Parts slide along a thin sheet tray, so its screw heads must lie below the tray's floor. The sheet is therefore pressed down into a 90 degree dimple round each hole. We need the piece that goes between tray and rail there.

From the tray's underside, the dimple is 14 mm across at the top and 3.3 deep, with a 7.4 mm hole at its bottom. The rail below is flat, 25 mm wide, with an M6 thread 1.5 mm off its middle. The rail must not be countersunk, because the thread needs its full depth.

At each stop, 120 times a minute, a heavy tray pushes sideways with about 250 N at every screw. Oil is everywhere. Each conveyor takes six, so 3,600 a year.

A turned disc, countersunk to match the dimple, lets the tray lie flat and locks it sideways: the 250 N goes from the dimple's cone into the disc, and by friction into the rail.

- It is 4 mm high. The dimple takes 3.3, so its tip stays 0.7 mm clear of the rail and the clamping force goes through the disc.
- The countersink starts at 14 mm and ends in a 7.4 mm hole, the same as the tray's, which the M6 screw passes freely.
- At 22 mm across, it is the widest disc that does not overhang the rail, whose nearer edge is 11 mm from the thread. Inside the chamfer, that leaves a flat ring 3.7 mm wide under the sheet.
- Aluminium bar turns fast, resists the oil and needs no coating. The disc is parted off and faced, with 0.3 mm chamfers on its two outer edges.

The part in OpenSCAD (millimetres):

```openscad
// Spacer.

$fn = 96;

M6_SINK = 14;
DIMPLE_HOLE = 7.4;
SPACER_D = 22;
SPACER_H = 4;
CHAMFER = 0.3;

sink_depth = (M6_SINK - DIMPLE_HOLE) / 2;

rotate_extrude()
    polygon([
        [DIMPLE_HOLE / 2, 0],
        [SPACER_D / 2 - CHAMFER, 0],
        [SPACER_D / 2, CHAMFER],
        [SPACER_D / 2, SPACER_H - CHAMFER],
        [SPACER_D / 2 - CHAMFER, SPACER_H],
        [M6_SINK / 2, SPACER_H],
        [DIMPLE_HOLE / 2, SPACER_H - sink_depth],
    ]);
```
